- Closes the underside of a small steering servo over its board and wiring.
- Datum: centre of the underside, z up, lead toward −x; all in mm.
- The case above has a spigot 39.4 × 18.4 with corner radius 1.2; its foot is at z 3.6 and the seam at z 4.4.
- Four M2 screws pass upward at (±18.2, ±7.7), with heads Ø3.5 × 1.3. They clamp the whole shell.
- The board's underside is at z 3.7, over x −2.0 to 18.8 and y ±8.3, with its two +x corners cut away to a radius of 2.3 round the screws' axes; it must not drop.
- Motor tags reach down to z 2.6 at (−8.5, ±5). Lead cores Ø1.3 pass below the motor at z 2.35.
- The lead's rubber grommet has a neck 5.2 wide standing on z 0.9, and behind the wall a block 9.4 × 3.2 reaching down to z 0.6.
- Space between the mounting posts is 41.5 × 20.5. Nothing may stand below z 0.
- Dusty, dry use; 5,000 a year.

This is a shallow tray that must take screw clamping at its corners and leave the middle free for wires. It is milled from 6061-T6 in two set-ups and anodised.

The floor is 0.9 mm and the walls 1.4 mm. A rebate at z 3.6 takes the case's spigot with 0.03 mm of play a side. The rim stops at z 4.3, 0.1 mm short of the seam, so the screws clamp the solid corners and not the thin rim.

Corner reliefs 1.4 mm high hide the 1.3 mm screw heads and leave 2.2 mm of metal above them. Two rounded lugs reach in to y ±7.3. With the corner blocks they stand 0.1 mm under the board, so it can't drop.

The end wall has a 5.2 mm notch for the grommet. Behind it, the grommet's block overlaps the wall by 2.1 mm on each side of the notch, which holds it against a pull on the lead. A pocket 0.3 mm deep in the floor adds a lip below the notch.

The part in FreeCAD (millimetres):

```python
"""Bottom cover."""

import FreeCAD as App
import Part
from FreeCAD import Vector

LENGTH = 41
WIDTH = 20
CORNER_R = 2
LOWER_SEAM = 4.4
EDGE = 0.2
RIM, SPIGOT_H, SPIGOT_PLAY = 0.8, 0.8, 0.03
SEAM_GAP = 0.1  # the rim stands clear of the seam, so that the screws clamp the solid corners
SCREW_X, SCREW_Y, SCREW_HOLE = 18.2, 7.7, 2.2
CAVITY_R = 1.6
FLOOR, TRAY_WALL = 0.9, 1.4
RELIEF, RELIEF_H, RELIEF_R, RELIEF_WALL = 4.4, 1.4, 2.1, 0.8
NOTCH_W = 5.2
LUG_X, LUG_Y, LUG_R = 1, 7.3, 3  # two lugs and the corner blocks keep the board from dropping
ANCHOR_W, ANCHOR_T, ANCHOR_SINK = 9.4, 3.2, 0.3  # the grommet's inner block lies behind the wall, in a pocket of the floor
CORNERS = [(sx * SCREW_X, sy * SCREW_Y) for sx, sy in ((1, 1), (-1, 1), (-1, -1), (1, -1))]
CASE_FOOT = LOWER_SEAM - SPIGOT_H
TRAY_TOP = LOWER_SEAM - SEAM_GAP


def uprights(solid):
    """The vertical edges of an upright block."""
    return [e for e in solid.Edges if e.BoundBox.ZLength > 0.5]


def centred_box(length, width, height, x, y, z):
    """A box centred on x and y that stands on z."""
    return Part.makeBox(length, width, height, Vector(x - length / 2, y - width / 2, z))


def case_block(z, height, inset=0):
    block = centred_box(LENGTH - 2 * inset, WIDTH - 2 * inset, height, 0, 0, z)
    return block.makeFillet(CORNER_R - inset, uprights(block))


def relief_blocks(z, height, more=0):
    blocks = []
    for sx, sy in ((1, 1), (-1, 1), (-1, -1), (1, -1)):
        size = 2 * (RELIEF + more)
        block = centred_box(size, size, height, sx * LENGTH / 2, sy * WIDTH / 2, z)
        blocks.append(block.makeFillet(RELIEF_R, uprights(block)))
    return blocks


def tray_block(z, height):
    half_length = LENGTH / 2 - TRAY_WALL
    half_width = WIDTH / 2 - TRAY_WALL
    tray = centred_box(2 * half_length, 2 * half_width, height, 0, 0, z)
    for block in relief_blocks(z, height, RELIEF_WALL):
        tray = tray.cut(block)
    tray = tray.removeSplitter().Solids[0]
    walls = [
        e for e in uprights(tray)
        if abs(e.CenterOfMass.x) > half_length - 0.01 or abs(e.CenterOfMass.y) > half_width - 0.01
    ]
    tray = tray.makeFillet(CAVITY_R, walls)
    for side in (-1, 1):
        tray = tray.cut(Part.makeCylinder(LUG_R, height, Vector(LUG_X, side * (LUG_Y + LUG_R), z)))
    tray = tray.Solids[0]
    return tray.makeFillet(CAVITY_R, [e for e in uprights(tray) if abs(e.CenterOfMass.x - LUG_X) < LUG_R])


def anchor_block(z, height):
    x = TRAY_WALL + (ANCHOR_T - LENGTH) / 2
    r = ANCHOR_T / 2
    y = ANCHOR_W / 2 - r
    outline = Part.Wire([
        Part.LineSegment(Vector(x + r, -y, z), Vector(x + r, y, z)).toShape(),
        Part.Arc(Vector(x + r, y, z), Vector(x, y + r, z), Vector(x - r, y, z)).toShape(),
        Part.LineSegment(Vector(x - r, y, z), Vector(x - r, -y, z)).toShape(),
        Part.Arc(Vector(x - r, -y, z), Vector(x, -y - r, z), Vector(x + r, -y, z)).toShape(),
    ])
    return Part.Face(outline).extrude(Vector(0, 0, height))


def rim_at(part, z):
    """The edges that lie at a height."""
    return [e for e in part.Edges if abs(e.CenterOfMass.z - z) < 0.01]


cover = case_block(0, TRAY_TOP)
cover = cover.makeChamfer(EDGE, rim_at(cover, TRAY_TOP))
for relief in relief_blocks(0, RELIEF_H):
    cover = cover.cut(relief)

# Tray, and the rebate that takes the middle case
cover = cover.cut(tray_block(FLOOR, LOWER_SEAM))
cover = cover.cut(case_block(CASE_FOOT, LOWER_SEAM, RIM - SPIGOT_PLAY))
cover = cover.cut(centred_box(4 * TRAY_WALL, NOTCH_W, LOWER_SEAM, -LENGTH / 2, 0, FLOOR))
cover = cover.removeSplitter()
cover = cover.cut(anchor_block(FLOOR - ANCHOR_SINK, ANCHOR_SINK))
for x, y in CORNERS:
    cover = cover.cut(Part.makeCylinder(SCREW_HOLE / 2, 2 * LOWER_SEAM, Vector(x, y, -LOWER_SEAM / 2)))

result = cover.removeSplitter()
Part.show(result)
```
